- Closes a hatch in the underside of a small drone and carries two electronic modules. One per drone, 60,000 a year.
- Datum: centre of the hatch, outer face z = 0, z up into the body; mm.
- Hatch: 29.6 x 30 (y), corner radius 2, with a ledge at z = 1.2 that is 1.2 wide and broken for 6 mm (x) at each screw. Two 1.4 mm screws enter from below at (0, ±12); their heads are 2.7 across and 1.16 high, and their bosses start at z = 2.1.
- Flow camera: 8 x 8 x 3.6, at the centre, looking down; its 4 mm lens stands 0.9 below its body.
- Video board: 26 x 18 x 0.8, above the flow camera, with screw holes at (±10.5, 0) for 1.4 x 5 screws. It gives off 1 W.
- The ground is 3 mm below; grass and grit touch the cover.

This is a flat plate with seats on it, so it is an ABS moulding 1.2 mm thick, 29.4 x 29.8 mm, which leaves 0.1 mm all round in the hatch.

The flow camera sits in a square fence, 8.2 mm inside and 2 mm high, over a 4.6 mm window that takes its lens. Its top comes to z = 4.8, so the two posts for the video board end at 5.3 and leave 0.5 mm between the modules. The screws' pilots run down into the plate and stop 0.6 mm short of its outer face.

Twelve slots of 7 x 1.3 mm let the board's 1 W out. They lie in four groups toward the corners, clear of fence and posts.

With the ground so near, screw heads should lie flush. Each sits in a well 1.15 mm deep, and a cone behind it keeps 0.95 mm of plastic under the head.

The part in FreeCAD (millimetres):

```python
"""Belly cover. Closes the hatch under the video board, and carries the flow camera.

Drawn in the drone's coordinates: the brief's datum lies at (0, 51, 3).
"""

import math
import FreeCAD as App
import Part
from FreeCAD import Vector

WALL = 1.2
DRAFT = math.tan(math.radians(0.7))
RIB_R = 0.3
SEAM = 0.1  # gap between shells that show a joint line
FIT = 0.1  # gap on each side of what lies in a moulded pocket
SMALL_SCREW = (1.4, 5, 2.7, 1.16)
SMALL_PILOT, SMALL_CLEAR, SMALL_BOSS, SMALL_WELL = 1.1, 1.6, 3.2, 3.1
TIP_ROOM = 0.5
DIMPLE_SEAT, DIMPLE_H, DIMPLE_D = 1.15, 2.1, 5.0  # sunk seat for a small screw in a flat cover
KEEL_Z = 3
HATCH_HALF = 14.8
HATCH_Y = (36, 66)
HATCH_SCREWS = [(0, 39), (0, 63)]
VIDEO_BOARD = (26, 18, 0.8)
VIDEO_Z = 8.3
VIDEO_SCREW_X = 10.5
FLOW_MODULE = (8, 8, 3.6)


def pin(at, z0, z1, d, draft=0.0):
    """A round post or hole that has diameter d at z1 and grows toward z0."""
    foot, axis = Vector(at[0], at[1], z0), Vector(0, 0, z1 - z0)
    high = abs(z1 - z0)
    if draft:
        return Part.makeCone(d / 2 + high * draft, d / 2, high, foot, axis)
    return Part.makeCylinder(d / 2, high, foot, axis)


def sides(at):
    return [(at[0], at[1]), (-at[0], at[1])]


def pilot(at, seat, face, screw=SMALL_SCREW, d=SMALL_PILOT):
    """The hole, from face on, for a thread-forming screw whose head bears at seat."""
    return pin(at, face, seat + math.copysign(screw[1] + TIP_ROOM, face - seat), d)


def dimple(at, z=0.0):
    """A sunk screw seat in a flat cover whose outside lies at z: its cone, and what is cut from it."""
    return pin(at, z, z + DIMPLE_H, DIMPLE_D - 0.3, 0.07), [pin(at, z, z + DIMPLE_SEAT, SMALL_WELL), pin(at, z, z + DIMPLE_H, SMALL_CLEAR)]


def block(at, z, length, width, high, r=0.0):
    """A block centred on at that stands on z, with its upright edges rounded to r."""
    box = Part.makeBox(length, width, high, Vector(at[0] - length / 2, at[1] - width / 2, z))
    if not r:
        return box
    return box.makeFillet(r, [e for e in box.Edges if abs(e.CenterOfMass.z - z - high / 2) < 1e-3])


def slot(at, z, length, width, high):
    """A round-ended slot along x, centred on at, from z up."""
    x, y = at
    r = width / 2
    s = length / 2 - r
    a, b = Vector(x - s, y - r, z), Vector(x + s, y - r, z)
    c, d = Vector(x + s, y + r, z), Vector(x - s, y + r, z)
    outline = Part.Wire([
        Part.LineSegment(a, b).toShape(),
        Part.Arc(b, Vector(x + s + r, y, z), c).toShape(),
        Part.LineSegment(c, d).toShape(),
        Part.Arc(d, Vector(x - s - r, y, z), a).toShape(),
    ])
    return Part.Face(outline).extrude(Vector(0, 0, high))


HATCH_MIDDLE = sum(HATCH_Y) / 2

top, half = KEEL_Z + WALL, FLOW_MODULE[0] / 2 + FIT
middle = (0, HATCH_MIDDLE)
posts = sides((VIDEO_SCREW_X, HATCH_MIDDLE))

cover = block(middle, KEEL_Z, 2 * (HATCH_HALF - SEAM), HATCH_Y[1] - HATCH_Y[0] - 2 * SEAM, WALL, 2 - SEAM)
cover = cover.makeFillet(RIB_R, [e for e in cover.Edges if abs(e.CenterOfMass.z - top) < 1e-3])

openings = [pin(middle, KEEL_Z, top, 2 * 2.3)]
for x in (-8, 8):
    for y in (-8.8, 8.8):
        for step in (-2.8, 0, 2.8):
            openings.append(slot((x, HATCH_MIDDLE + y + step), KEEL_Z, 7, 1.3, WALL))
cover = cover.cut(openings)

frame = block(middle, top, 2 * (half + WALL), 2 * (half + WALL), 2, 1)
frame = frame.cut(block(middle, top, 2 * half, 2 * half, 2))
cover = cover.fuse([frame] + [pin(at, top, VIDEO_Z, SMALL_BOSS, DRAFT) for at in posts]).removeSplitter()
cover = cover.cut([pilot(at, VIDEO_Z + VIDEO_BOARD[2], VIDEO_Z) for at in posts])
for at in HATCH_SCREWS:
    cone, holes = dimple(at, KEEL_Z)
    cover = cover.fuse(cone).removeSplitter()
    cover = cover.cut(holes)

result = cover.removeSplitter()
Part.show(result)
```
